A beam slides 2000 mm through a carriage and carries a cutting head over the plate.

Datum: head end y = 0; x and z from the section's middle; mm.

- Two 10 mm guide rods at x -12, z ±50, open above and below to rollers. The rollers run on them from y 217 to 2543.
- At full reach the bending moment at the rollers is 385 N m.
- Roller rims reach z ±52.5. A fixed plate stands at x -24, a shelf at z 57, and a stop post at x 24 below z -32.
- A 12 x 12 rack from y 368 to 2392, underside at z 38, back at x -2, fixed with M4.
- On the rear face: a light lead trough, M4 at z 29.5; bumpers and clips, M6 at z -41, y 160, 359, 2401 and 2591.
- Both ends take plates on M6 screws.
- Low mass matters, as it all hangs out. 800 a year.

Mass at this reach tilts the whole carriage, so the metal goes where it works. I extrude 6061-T6, 40 deep and 103 high, with 2 mm walls and solid flanges round the two rods. The flanges lie about 83 apart, so 385 N m puts 4640 N on some 245 mm², about 19 MPa. Stiffness counts more than strength: I expect 3 to 6 mm of sag, still to be tested.

At 103 high it clears the roller rims by 1. The rods lie in open seats whose lips are rolled down on them.

The rack sits in a rebate at the upper rear edge, on a pad 8 thick. Pads of 5 and 8 give thread behind the trough and the bumpers.

Three 5 mm ports run through the section and are tapped M6 at both ends, so the end plates need no added blocks.

Sawn to 2600, it runs 57 beyond the last roller centre.

CAD program (build123d, mm):

```python
"""Beam."""

from dataclasses import dataclass
from functools import cache
from math import pi, radians, tan
from build123d import *

DOWN = (0, 0, -1)
BACK = (-1, 0, 0)
FAR, NEAR = (0, 1, 0), (0, -1, 0)  # along the beam; the torch is on the near side
UNDER_TOP = (Align.CENTER, Align.CENTER, Align.MAX)
PITCH = {3: 0.5, 4: 0.7, 5: 0.8, 6: 1, 8: 1.25}
DRILL_POINT = 118
LEAD_IN = 0.4
REAM_STOCK = 0.2
ROD_D, ROD_LIP = 10, 1.5  # the seat's lips reach past the rod's middle and are rolled tight
SEAT_OPEN = 10.2
LIP_RIDGE = (1.2, 0.6)
MODULE = 1
TOOTH_PITCH = pi * MODULE
RACK_SIDE, RACK_SCREW_BACK = 12, 6
BEAM_RACK = (644, 9, 240)
BEAM_RACK_L = BEAM_RACK[0] * TOOTH_PITCH
RACK_BACK = RACK_SIDE - MODULE  # pitch line to back
BUMPER_D = 22
STOP_D = 20
STOP_GAP = (BUMPER_D + STOP_D) / 2
PORT_D = 5
BEAM_Y = -480
BEAM_L = 2600
BEAM_HALF, BEAM_ROD_X, BEAM_ROD_Z, BEAM_WALL = 20, -12, 50, 2
FLUTE_HALF, FLUTE_DEPTH, BEAD_Z, BEAD_DEPTH = 32, 4, (38, 44), 2
REBATE_X, BEAM_PORTS, BEAM_BOSS = -2, [(-9, 38), (-9, -38), (13.5, 0)], 11
BEAM_FLANGE_Z, RACK_PAD, TROUGH_PAD, BUMPER_PAD = 33, 8, 5, 8  # where the walls are thick
BEAM_PITCH_X, REBATE_Z = REBATE_X + RACK_BACK, BEAM_ROD_Z - RACK_SIDE
CROSS, CROSS_IN = 2000, 100  # the stroke, and what is left of it inward
CROSS_START = -BEAM_Y - CROSS_IN  # the place on the beam that faces the pinion when it is drawn in
BEAM_RACK_Y = CROSS_START + (CROSS - BEAM_RACK_L) / 2
BEAM_BUMPER_Y, BEAM_BUMPER_Z = (CROSS_START - STOP_GAP, CROSS_START + CROSS + STOP_GAP), -41
TROUGH_START = 175
TROUGH_SCREW_Z = 29.5
TROUGH_L, TROUGH_SCREW_PITCH = 1200, 380  # two lengths, end to end
LEAD_CLIP_Y = (160, BEAM_L - 9)
TROUGH_Y = [TROUGH_START + k * TROUGH_L for k in (0, 1)]
TROUGH_SCREW_Y = [TROUGH_L / 2 + (k - 1.5) * TROUGH_SCREW_PITCH for k in range(4)]


@dataclass
class Holes:
    """Like holes: where they enter, the way they go in, and their full-diameter depth."""

    points: list
    along: tuple
    d: float
    depth: float
    through: bool = True
    pitch: float = 0  # tapped, to depth
    reamed: bool = False
    sink: tuple = ()  # counterbore: diameter, depth

    @property
    def core(self):
        if self.reamed:
            return round((self.d - REAM_STOCK) * 20) / 20  # drills come in steps of 0.05
        return round(self.d - self.pitch, 1) if self.pitch else self.d

    @property
    def drilled(self):
        return self.depth + (0 if self.through else 3 * self.pitch + self.reamed)


def tapped(size, points, along, depth, through=True, pitch=0):
    return Holes(points, along, size, depth, through, pitch or PITCH[size])


def drill(*patterns):
    """Cuts the holes into the part that is being built."""
    for h in patterns:
        mouths = [Plane(p, z_dir=-Vector(h.along)).location for p in h.points]
        with Locations(*mouths):
            Cylinder(h.d / 2, h.depth, align=UNDER_TOP, mode=Mode.SUBTRACT)
            if h.sink:
                Cylinder(h.sink[0] / 2, h.sink[1], align=UNDER_TOP, mode=Mode.SUBTRACT)
            if h.reamed:
                Cone(h.d / 2, h.d / 2 + LEAD_IN, LEAD_IN, align=UNDER_TOP, mode=Mode.SUBTRACT)
            if not h.through:
                Cylinder(h.core / 2, h.drilled, align=UNDER_TOP, mode=Mode.SUBTRACT)
                with Locations((0, 0, -h.drilled)):
                    Cone(0, h.core / 2, h.core / 2 / tan(radians(DRILL_POINT / 2)), align=UNDER_TOP, mode=Mode.SUBTRACT)


def outline(corners, radius=0, plane=Plane.XY):
    """A face through the corners, rounded by one radius or by one for each."""
    with BuildSketch(plane) as face:
        with BuildLine():
            FilletPolyline(*corners, radius=radius, close=True) if radius else Polyline(*corners, close=True)
        make_face()
    return face.sketch


def span(half):
    return -half, half


def across(y):
    """The plane for side views (x, z) at that y; it faces the near side."""
    return Plane.XZ.offset(-y)


def rod_seat(rolled):
    """Cuts a rod's seat at the current places, open toward +x: as the lips are rolled down on the rod, or as extruded."""
    if rolled:
        Circle(ROD_D / 2, mode=Mode.SUBTRACT)
        return
    with Locations((ROD_LIP, 0)):
        Rectangle(2 * LIP_RIDGE[1], SEAT_OPEN + 2 * LIP_RIDGE[0])
    with Locations(((SEAT_OPEN - ROD_D) / 2 + ROD_D / 2, 0)):
        SlotCenterToCenter(ROD_D, SEAT_OPEN, mode=Mode.SUBTRACT)


def rack_screws(teeth, screws, pitch):
    return [teeth * TOOTH_PITCH / 2 + (k - (screws - 1) / 2) * pitch for k in range(screws)]


@cache
def beam_section(rolled=True):
    """Rod seats above and below, a crowned flute between two grooves in front, a rebate for the rack behind. Thin walls, thick only at the rods and under screws."""
    h, top, w = BEAM_HALF, BEAM_ROD_Z + ROD_LIP, BEAM_WALL
    flute, floor, roof, ledge = -h + FLUTE_DEPTH, -top + 3, REBATE_Z - 2, BEAM_PITCH_X - 2
    pad = TROUGH_SCREW_Z - 4
    with BuildSketch(across(0)) as section:
        add(outline([(-h, -top), (REBATE_X, -top), (REBATE_X, floor), (h, floor), (h, roof), (ledge, roof), (ledge, REBATE_Z), (REBATE_X, REBATE_Z), (REBATE_X, top), (-h, top)], 0.5))
        with BuildLine():
            Polyline((flute, -FLUTE_HALF), (-h, -FLUTE_HALF), (-h, FLUTE_HALF), (flute, FLUTE_HALF))
            ThreePointArc((flute, FLUTE_HALF), (-h + 1, 0), (flute, -FLUTE_HALF))
        make_face(mode=Mode.SUBTRACT)
        with Locations(*[(-h, z) for z in span(sum(BEAD_Z) / 2)]):
            Rectangle(2 * BEAD_DEPTH, BEAD_Z[1] - BEAD_Z[0], mode=Mode.SUBTRACT)
        room = [(flute + w, -BEAM_FLANGE_Z), (REBATE_X - w, -BEAM_FLANGE_Z), (REBATE_X - w, floor + w), (h - BUMPER_PAD, floor + w), (h - BUMPER_PAD, BEAM_BUMPER_Z + 5.5), (h - w, BEAM_BUMPER_Z + 5.5),
                (h - w, pad), (h - TROUGH_PAD, pad), (h - TROUGH_PAD, roof - w), (ledge, roof - w), (ledge, REBATE_Z - RACK_PAD),
                (REBATE_X, REBATE_Z - RACK_PAD), (REBATE_X, BEAM_FLANGE_Z), (flute + w, BEAM_FLANGE_Z), (flute, 16), (flute - 0.8, 0), (flute, -16)]
        add(outline(room, 1), mode=Mode.SUBTRACT)
        with Locations(BEAM_PORTS[2]):
            Circle(BEAM_BOSS / 2)
        with Locations(*BEAM_PORTS):
            Circle(PORT_D / 2, mode=Mode.SUBTRACT)
        with Locations(*[Location((BEAM_ROD_X, side * BEAM_ROD_Z), side * 90) for side in (-1, 1)]):
            rod_seat(rolled)
    return section.sketch


BEAM_HOLES = [tapped(4, [(BEAM_PITCH_X - RACK_SCREW_BACK, BEAM_RACK_Y + s, REBATE_Z) for s in rack_screws(*BEAM_RACK)], DOWN, RACK_PAD),
              tapped(4, [(BEAM_HALF, start + y, TROUGH_SCREW_Z) for start in TROUGH_Y for y in TROUGH_SCREW_Y], BACK, TROUGH_PAD),
              *[tapped(6, [(BEAM_HALF, y, BEAM_BUMPER_Z) for y in ys], BACK, BUMPER_PAD) for ys in (BEAM_BUMPER_Y, LEAD_CLIP_Y)],
              *[tapped(6, [(x, y, z) for x, z in BEAM_PORTS], way, 20, through=False) for y, way in ((0, FAR), (BEAM_L, NEAR))]]
rolled = True

with BuildPart() as beam:
    extrude(beam_section(rolled), amount=BEAM_L, dir=FAR)
    drill(*BEAM_HOLES)

result = beam.part
```
